A relay measures current with ring-shaped transformers, each set in resin on a circuit board. This part holds the ring and the liquid resin, and insulates the ring from the conductor through its middle. Dimensions are in mm, from the ring's axis and the board's surface.
- Wound ring: 7.8 inside, 26.2 outside, 16.6 high.
- Conductor: a 4 x 1 strip on the axis, square to the board. Test voltage to the winding is 2.5 kV.
- Two 0.8 mm pins, 14.8 from the axis and 3 apart, pass into the board. The winding's two ends are wrapped and soldered on them at the top, clear of the resin.
- Neighbouring transformers in the same row are 30 away, centre to centre.
- A copper bar crosses above, its underside at height 21.8.
- Four per relay, 80,000 a year.

An annular cup with a hollow chimney keeps resin off the conductor's path and puts a 1 mm wall between strip and winding. The strip can then be passed through after potting. I mould it in PBT-GF30 V0, which stands the heat of soldering at the pins.

Floor and walls are 1 mm. At the floor the ring has 0.2 mm of clearance outside and 0.1 mm at the chimney. The rim is at 18.8 mm: 1 for the floor, 16.6 for the ring, 1 for resin over it and 0.2 left free.

Cup and chimney draw toward the rim with 1° of draft. The outside grows from 28.6 to 29.3 mm, which still leaves 0.7 mm between cups 30 mm apart. The chimney's bore narrows to 4.9 mm, and the strip measures 4.1 mm across its corners.

A rib on the outside, 6 x 2.4 mm at the rim, is moulded round both pins over the cup's full height. They lie along the mould's draw, outside the resin, with their upper ends free for the wire.

The part in FreeCAD (millimetres):

```python
"""CT cup."""

import math

import FreeCAD as App
import Part
from FreeCAD import Vector

DRAFT = 0.5
CUP_D, CUP_H, CUP_WALL, CHIMNEY, PIN_RIB = 28.6, 18.8, 1, 5.6, (6, 2.4)
PIN_D = 0.8
CT_PIN_Y = 14.8
CT_PINS = [(-1.5, CT_PIN_Y), (1.5, CT_PIN_Y)]


def rect(w, h, z, at=(0, 0)):
    x, y = at
    return Part.makePolygon([
        Vector(x - w / 2, y - h / 2, z),
        Vector(x + w / 2, y - h / 2, z),
        Vector(x + w / 2, y + h / 2, z),
        Vector(x - w / 2, y + h / 2, z),
        Vector(x - w / 2, y - h / 2, z),
    ])


def cup_room(inset, z, top):
    """The CT cup's drafted ring round its chimney, set in by that much."""
    height = top - z
    draft = height * math.tan(math.radians(1))
    outer = CUP_D / 2 - inset
    inner = CHIMNEY / 2 + inset
    room = Part.makeCone(outer, outer + draft, height, Vector(0, 0, z))
    return room.cut(Part.makeCone(inner, inner - draft, height, Vector(0, 0, z)))


rib_w, rib_h = PIN_RIB
rib_draft = CUP_H * math.tan(math.radians(DRAFT))
rib = Part.makeLoft([
    rect(rib_w - 2 * rib_draft, rib_h - 2 * rib_draft, 0, (0, CT_PIN_Y)),
    rect(rib_w, rib_h, CUP_H, (0, CT_PIN_Y)),
], True, True)

cup = cup_room(0, 0, CUP_H)
cup = cup.fuse(rib).removeSplitter()
cup = cup.cut(cup_room(CUP_WALL, CUP_WALL, CUP_H))
for x, y in CT_PINS:
    cup = cup.cut(Part.makeCylinder(PIN_D / 2, CUP_H, Vector(x, y, 0)))

result = cup.removeSplitter()
Part.show(result)
```
